Sheets of this shape make up the 18.5 mm high core of a drone motor, and 111,000 are needed a year. The core slides over a seat of 65.92 mm diameter with a flat 31.96 mm from the axis, has 36 teeth, and runs 0.5 mm inside a ring of magnets whose faces lie at radius 50.5 mm; 21 pole pairs pass at 4,300 rpm. Each tooth is wound with conductor 1.36 mm thick over its enamel, on a 0.2 mm insulating coat, and in every slot two conductors must lie side by side from radius 37.4 mm outward.

The field alternates at 21 × 4,300 / 60 = 1,505 Hz. Eddy loss goes with thickness squared, so 0.25 sheet loses about half of what 0.35 would, and 74 sheets make the core. At 111,000 a year a progressive die pays. The strip comes with a bonding coat, so no rivet or weld bridges the sheets.

The innermost turn sets the tooth. At radius 37.4 a tooth of 3.4 leaves a slot of 3.13, or 2.73 inside the coats, and two conductors take 2.72. With a tooth of 4 they would not fit.

The yoke ends at radius 36.5, just inside the first turn, and is 3.5 wide. Shoes 5.4 wide gather the magnets' flux and leave openings of 3.2, through which the conductor enters. The bore is 66, with a flat 32 from the axis that lines up the sheets and keys the core.

The part in build123d (millimetres):

```python
"""Stator lamination."""

from build123d import *

DIAGONALS = (45, 135, 225, 315)
TEETH, CORE_R, CORE_BORE_R, YOKE_R, KEY_FLAT_R = 36, 50, 33, 36.5, 32
TOOTH_W, SHOE_W, SHOE_FROM = 3.4, 5.4, 49.2
SHEET_T = 0.25


def core_outline(coat=0.0):
    """Yoke, teeth and shoes, thicker by a coat."""
    with BuildSketch() as outline:
        Circle(YOKE_R + coat)
        with PolarLocations(0, TEETH):
            Rectangle(CORE_R, TOOTH_W + 2 * coat, align=(Align.MIN, Align.CENTER))
        with PolarLocations(SHOE_FROM - coat, TEETH):
            Rectangle(CORE_R - SHOE_FROM + 1, SHOE_W + 2 * coat, align=(Align.MIN, Align.CENTER))
        Circle(CORE_R, mode=Mode.INTERSECT)
    return outline.sketch


with BuildPart() as lamination:
    with BuildSketch():
        add(core_outline())
        with BuildSketch(mode=Mode.SUBTRACT):
            Circle(CORE_BORE_R)
            with PolarLocations(KEY_FLAT_R, 1, DIAGONALS[0]):
                Rectangle(5, 2 * CORE_BORE_R, align=(Align.MIN, Align.CENTER), mode=Mode.SUBTRACT)
    extrude(amount=SHEET_T)

result = lamination.part
```
